The stacker's lifting carriage is open on top, and I want it closed so that nothing drops in and no hand reaches in from above. Datum is the rear side of its upright face plate, on the centreline, with x forward.

The face plate is 12.7 mm thick and 570 mm wide. At each end a 6.35 mm side plate runs forward to x = 55, with its top level with the face plate's. Two cheeks, 19.05 mm thick and centred 136.5 mm either side, stand up past that level; their rear edges are at x = 30. The mast's rails begin at x = 58, outside the cheeks, and the carriage runs along them for its full travel. Between the cheeks the mast is open as far as its ties at x = 172, and further in the gaps between them: to x = 191 inside the truck's body, and right through to the front above it. The lift screw, 32 mm thick, turns there on the centreline at x = 115, and the nut's two pins go in from above, 68 mm either side of it. The energy chain's trough, 38 mm wide and centred 78 mm to the right, begins at x = 147. Expect knocks from goods, no steady load. Hands touch the edges. Sixty a year.

A flat strip of 6.35 mm S235 lies on the face plate and both side plates, and is welded to them. It closes the top as far as x = 55, and between the cheeks as far as x = 165. It also braces each side plate to the face plate. It doesn't tie the side plates' front ends to each other, as the cheeks' notches cut it in three there. That thickness stiffens the unsupported front edge against knocks. Between the cheeks this edge stands out 152 mm from the face plate, and a knock of 1 kN on it gives 1000 x 152 / (252 x 6.35² / 6) = 90 MPa, where S235 yields at 235.

Outside the cheeks it runs from x = 2 to x = 55. The 2 mm step at the rear leaves a corner for the weld, and the front edge stays 3 mm off the rails.

Two notches let the cheeks through. Each is 21 mm wide, 1 mm clear on both sides, and starts 5 mm behind the cheek. The cheeks end at x = 152, and 5 mm in front of them the cap reaches out to 146 mm from the centreline. Without that, a hole of 20 x 23 mm would stay open beside each rail. So the cap is lowered over the cheeks once they are in place, before the guide rollers' studs go in.

The strip is laser-cut, and the edges that a hand can meet are ground to a 0.4 mm break.

If the cap ended at x = 55 between the cheeks too, it would leave 117 mm open to the mast's ties, and a hand could reach down there to the nut and the turning screw. At x = 165 it leaves 7 mm. The screw passes through a 40 mm hole, 4 mm clear all round. The pins go in through two 30 mm holes, which rubber stoppers then close. A notch for the trough, 44 mm wide from x = 142, is 3 mm clear on both sides.

In the gaps between the ties a hand would still get round the cap's front edge, and be sheared at the next tie as the carriage moves. The cap can't close these gaps, so I ask the mast's designer for 3 mm sheet in all three that it passes, up to the plate at the mast's top. The gaps are 364, 394 and 682 mm high, and the sheets are as wide as the ties, 380 mm. They are screwed to the front of the rails, with screws that end short of the rollers' track. Until they are on, the carriage mustn't run. The screw stays bare above the cap, which can't guard it.

The model, in build123d:

```python
"""Carriage cap. The rear side of the face plate, the brief's x = 0, is x = -80 here; z = 0 is the strip's top."""

from build123d import *

DECK_T = 6.35
HEAVY_T = 19.05
EDGE_BREAK = 0.4  # at 45 degrees, on the cut edges that a hand meets
SEAM = 2
LEG_Y = 195
FORK_W = 180
FORK_OUT = LEG_Y + FORK_W / 2
FACE_X, CARRIAGE_END = -80, -25
CHEEK_Y = 127
CHEEK_EAR, CHEEK_FRONT = -50, 72
CHEEK_MID = CHEEK_Y + HEAVY_T / 2
SHIELD_END, SHIELD_W = 85, 292  # the part between the cheeks, which reaches round their front
SCREW_X, SCREW_HOLE = 35.15, 40
PIN_Y, PIN_PORT = 68, 30  # the nut's pins go in through the ports, which rubber stoppers close
CHAIN_Y, TROUGH_NOTCH_X, TROUGH_NOTCH_W = -78, 62, 44
Z = Vector(0, 0, 1)
SIDES = (-1, 1)
CUT = Mode.SUBTRACT


def outline(*corners):
    """A face through corners (u, v), or (u, v, radius) where they are rounded."""
    face = Face(Wire.make_polygon([corner[:2] for corner in corners]))
    for u, v, radius in (corner for corner in corners if len(corner) > 2):
        face = face.fillet_2d(radius, [face.vertices().sort_by_distance((u, v, 0))[0]])
    return face


def frame(u, v, radius=None):
    """A rectangle between two pairs of limits."""
    return outline(*[(a, b, radius) if radius else (a, b) for a, b in ((u[0], v[0]), (u[1], v[0]), (u[1], v[1]), (u[0], v[1]))])


def span(middle, size):
    return middle - size / 2, middle + size / 2


def cut_edges(part, *ways):
    """The edges round the sides of a plate or a bent sheet that look these ways, without its round holes."""
    edges = ShapeList()
    for way in ways:
        skin = [part.faces().filter_by(lambda face: face.normal_at().dot(way) > 0.99).sort_by(SortBy.AREA)[-1]]
        for face in skin:
            for edge in face.edges():
                other = next(other for other in part.faces() if other != face and edge in other.edges())
                if other.normal_at(edge @ 0.5).dot(face.normal_at(edge @ 0.5)) > 0.99:
                    skin += [other] * (other not in skin)
                elif not edge.is_closed:
                    edges.append(edge)
    return edges


def hole_edges(part, diameter):
    return part.edges().filter_by(GeomType.CIRCLE).filter_by(lambda edge: edge.is_closed and abs(2 * edge.radius - diameter) < 0.01)


def circles(diameter, points):
    """Round holes in the open sketch."""
    with Locations(*points):
        Circle(diameter / 2, mode=CUT)


def break_edges(edges, size):
    """With a size of 0 the piece stays as it comes from the cutting table."""
    if size:
        chamfer(edges, size)


edge_break = EDGE_BREAK

with BuildPart() as cap:
    with BuildSketch():
        add(frame((FACE_X + SEAM, CARRIAGE_END), (-FORK_OUT, FORK_OUT)))
        add(frame((CHEEK_EAR, SHIELD_END), span(0, SHIELD_W)))
        for side in SIDES:
            add(frame((CHEEK_EAR - 5, CHEEK_FRONT + 5), span(side * CHEEK_MID, HEAVY_T + 2), 1), mode=CUT)
        add(frame((TROUGH_NOTCH_X, SHIELD_END + 5), span(CHAIN_Y, TROUGH_NOTCH_W), 2), mode=CUT)
        circles(SCREW_HOLE, [(SCREW_X, 0)])
        circles(PIN_PORT, [(SCREW_X, side * PIN_Y) for side in SIDES])
    extrude(amount=-DECK_T)
    rim = cut_edges(cap, Z, -Z).filter_by(lambda e: abs(abs(e.center().Y) - CHEEK_MID) > HEAVY_T / 2 + SEAM)
    break_edges(rim + hole_edges(cap, SCREW_HOLE) + hole_edges(cap, PIN_PORT), edge_break)

result = cap.part
```
